The stem carries an air piston's push through a bellows to the linkage inside a vacuum valve. All heights are from its lower pivot, a 3.96 mm pin through a link 3 mm thick. A 304L disc with a 10 mm bore, which closes the bellows, sits at 7.5 mm and must join leak-tight; the bellows' inside diameter is 13 mm. With the valve shut, a 10 mm bush guides the stem from 47.5 to 67.5 mm, with a 10 x 2.5 mm O-ring just above. The piston, 11 mm thick with a 6.1 mm bore, seats at 82 mm under an M6 cap nut threaded 7.5 mm deep. The pivot pin has 7.3 mm between head and clip. The stroke is 20 mm upward. At 6 bar it carries 770 N, and if the linkage jams, 230 N sideways at 37 mm below the bush. The foot sees ultra-high vacuum. Build 400 a year; the nut's tightening torque must not reach the bellows.

A jam sets the diameter check: 230 N × 37 mm on a 10 mm stem gives about 88 MPa, well under the yield of 304L. That steel also welds cleanly to the disc. The stem is turned and then ground to 9.96 mm, which suits both bush and O-ring.

The foot is 11 mm in diameter, so the disc lands on a shoulder 7.5 mm above the pivot. A 3.2 mm slot takes the link, and the outside is milled to 7.2 mm to fit the pin's grip. That leaves two 2 mm cheeks. The slot and pin hole are open, so they trap no gas.

At the top, a 17 mm stud passes the piston and gives the nut 6 mm of thread. Just below the piston are two flats, 8 mm across, for a spanner that takes the nut's torque. They run out in 30° ramps so that the O-ring can slide over them at assembly without being cut.

The part in build123d (millimetres):

```python
"""Stem. z = 0 is the end of the foot, 4.5 mm below the pivot."""

from math import radians, tan
from build123d import *

PLAY = 0.04  # running fits, off the shaft
FLOAT = 0.1  # on each side of the link in the fork's slot
LINK_T = 2
AXIS_X, STROKE = -12.5, 20
PIN = 4
MID_LINK_T = 3
STEM_LINK = 20
DRIVE = (AXIS_X, 105.5)
FORK = (AXIS_X, DRIVE[1] + STEM_LINK)
STACK = MID_LINK_T + 2 * (LINK_T + FLOAT)
STEM_D, FORK_D, FORK_END, FORK_SLOT, FORK_L = 10, 11, 4.5, 9.5, 12
STEM_FLATS = 8
STEM_FLATS_L = 5
STEM_RAMP = 30
STEM_Z = FORK[1] - FORK_END
BASE_Z = 187
END_T = 5
BARREL_L = 64
BARREL_Z = BASE_Z + END_T
COVER_Z = BARREL_Z + BARREL_L
COVER_SPIGOT = 5
PISTON_T = 11
STUD = 6
STUD_L = 17
ROD_NUT_H = 12.5
PISTON_Z = COVER_Z - COVER_SPIGOT - STROKE - ROD_NUT_H - PISTON_T
UP = (Align.CENTER, Align.CENTER, Align.MIN)


def half_section(points):
    """The face to revolve about z, from pairs of diameter and height."""
    with BuildSketch(Plane.XZ) as section:
        Polygon(*[(d / 2, z) for d, z in points], align=None)
    return section.sketch


STEM_SHOULDER = PISTON_Z - STEM_Z
STEM_L = STEM_SHOULDER + STUD_L
STEM = [(STUD - 1.4, STEM_L), (STUD, STEM_L - 0.7), (STUD, STEM_SHOULDER), (STEM_D - 0.6, STEM_SHOULDER), (STEM_D - PLAY, STEM_SHOULDER - 1),
        (STEM_D - PLAY, FORK_L), (FORK_D, FORK_L), (FORK_D, 0)]
STEM_RAMP_L = (STEM_D - STEM_FLATS) / 2 / tan(radians(STEM_RAMP))

with BuildPart() as stem:
    revolve(half_section([(0, 0), (0, STEM_L)] + STEM))
    Box(FORK_D, MID_LINK_T + 2 * FLOAT, FORK_SLOT, align=UP, mode=Mode.SUBTRACT)
    with GridLocations(0, STACK + FORK_D, 1, 2):
        Box(FORK_D, FORK_D, FORK_SLOT, align=UP, mode=Mode.SUBTRACT)
    with BuildSketch(Plane.YZ):  # a spanner here keeps the nut's torque off the bellows; the O-ring leaves the flats by ramps
        with Locations((0, STEM_SHOULDER - STEM_FLATS_L)):
            Polygon((STEM_FLATS / 2, STEM_FLATS_L), (STEM_FLATS / 2, 0), (STEM_D / 2, -STEM_RAMP_L), (STEM_D / 2, STEM_FLATS_L), align=None)
        mirror(about=Plane.YZ)
    extrude(amount=STEM_D / 2, both=True, mode=Mode.SUBTRACT)
    with Locations(Location((0, 0, FORK_END), (90, 0, 0))):
        Hole(PIN / 2)

result = stem.part
```
